Two panels, 126 mm apart, are screwed against the ends of this side wall of a toddler's block sorter, and the wall must hold that distance indoors from 30 to 65% humidity. Taking the middle of its foot on the inner face as datum, the 3.5 × 30 screws lie 6 mm outward, 29 and 121 mm up, and enter each end by 18.2 mm; a 3 mm floor, underside 8 mm up, reaches 4 mm past the inner face; a lid tab 32.6 wide rests 138 mm up, its top at 150; and the panels' edges stand 12 mm outward. Four blocks pass through it, a triangle 40.0 × 36.1 mm and a star 37.9 × 36.2 with 1.4 mm of play a side, an oval 46.6 × 32.6 and a pentagon 35.6 × 34.1 with 0.7, while a child's pull puts up to 124 N on one screw; we build 20,000 a year.

Holding the panels 126 mm apart settles the grain: it runs horizontally, from end to end, since pine hardly moves that way. The screws then bite in end grain. With 14 mm of full thread at about 14 N per mm² of diameter times length, each should hold near 700 N against 124, to be confirmed by test.

The wall is routed from a planed pine blank, 126 × 150 × 12 mm, and varnished. Its pilots are 2.3 mm wide and 19 deep, at mid-thickness. The lower one passes 3.1 mm from the star opening, the tightest place in the board. Between openings there is over 13 mm of wood.

The 34 mm notch gives the tab 0.7 mm a side. A groove 3.5 mm wide and 4.5 deep takes the floor loosely and runs right through, so the floor can slide in from an end.

The ends stay square for a closed joint, while the other outer edges are rounded to R1.5 for hands.

CAD program (FreeCAD, mm):

```python
"""Left wall."""

import FreeCAD as App
import Part
from FreeCAD import Vector
from math import cos, radians, sin

cube = 150
board_t = 12
inside = cube - 2 * board_t
edge_r = 1.5                                # edges that a hand meets
rim_break = 0.5                             # chamfer on the openings and on the sides' inner edges
notch_w, notch_r = 34, 2
groove_z, groove_w, groove_depth = 8, 3.5, 4.5
pilot_d = 2.3
pilot_depth = 19
screw_inset = 29
screw_heights = (screw_inset, cube - screw_inset)
corner_r = 3                                # one radius for the corners of all openings
triangle_w, triangle_h = 47, 42
oval_w, oval_h = 48, 34
pentagon_r = 20
star_r, star_root_r = 25, 12.5
left_openings = {"triangle": (-30, 102), "oval": (27, 102), "pentagon": (-29, 47), "star": (28, 48)}
tol = 1e-5


def polar(r, angle):
    """A point at this angle, counted anticlockwise from straight up."""
    return -r * sin(radians(angle)), r * cos(radians(angle))


def prism(wire):
    return Part.Face(wire).extrude(Vector(0, 0, board_t))


def edges_at(shape, z):
    """The edges whose middle is at this height."""
    return [edge for edge in shape.Edges if abs(edge.CenterOfMass.z - z) < tol]


def rounded(*corners):
    points = [Vector(x, y, 0) for x, y in corners]
    shape = prism(Part.makePolygon(points + points[:1]))
    return shape.makeFillet(corner_r, edges_at(shape, board_t / 2))


shapes = {
    "oval": prism(Part.Wire(Part.Ellipse(Vector(0, 0, 0), oval_w / 2, oval_h / 2).toShape())),
    "triangle": rounded((-triangle_w / 2, -triangle_h / 2), (triangle_w / 2, -triangle_h / 2), (0, triangle_h / 2)),
    "pentagon": rounded(*[polar(pentagon_r, 72 * i) for i in range(5)]),
    "star": rounded(*[polar(star_root_r if i % 2 else star_r, 36 * i) for i in range(10)]),
}


def side(width):
    """A side lying on its inner face: its edges eased except at the ends, the floor's groove run right through."""
    def eased(part, z):
        return [edge for edge in edges_at(part, z) if abs(edge.CenterOfMass.x) < width / 2 - tol]

    # the notch for the lid's tab in its top edge
    notch = Part.makeBox(notch_w, 2 * board_t, board_t, Vector(-notch_w / 2, cube - board_t, 0))
    groove = Part.makeBox(cube, groove_w, groove_depth, Vector(-cube / 2, groove_z, 0))
    part = Part.makeBox(width, cube, board_t, Vector(-width / 2, 0, 0)).cut(notch)
    part = part.makeFillet(notch_r, eased(part, board_t / 2))
    part = part.makeFillet(edge_r, eased(part, board_t))
    part = part.makeChamfer(rim_break, eased(part, 0))
    return part.cut(groove)


def wall():
    """A pine side, its grain along x. The ends stay square for the butt joints, and take the screws."""
    part = side(inside)                     # grooved like the panels
    for way in (-1, 1):
        for y in screw_heights:
            pilot = Part.makeCylinder(
                pilot_d / 2, pilot_depth, Vector(way * inside / 2, y, board_t / 2), Vector(-way, 0, 0)
            )
            part = part.cut(pilot)
    return part


board = wall()

for name, (x, y) in left_openings.items():
    board = board.cut(shapes[name].translated(Vector(x, y, 0)))

rims = [
    edge
    for face in board.Faces
    if min(abs(face.CenterOfMass.z), abs(face.CenterOfMass.z - board_t)) < tol
    for rim in face.Wires
    if not rim.isSame(face.OuterWire)
    for edge in rim.Edges
]
result = board.makeChamfer(rim_break, rims)
Part.show(result)
```
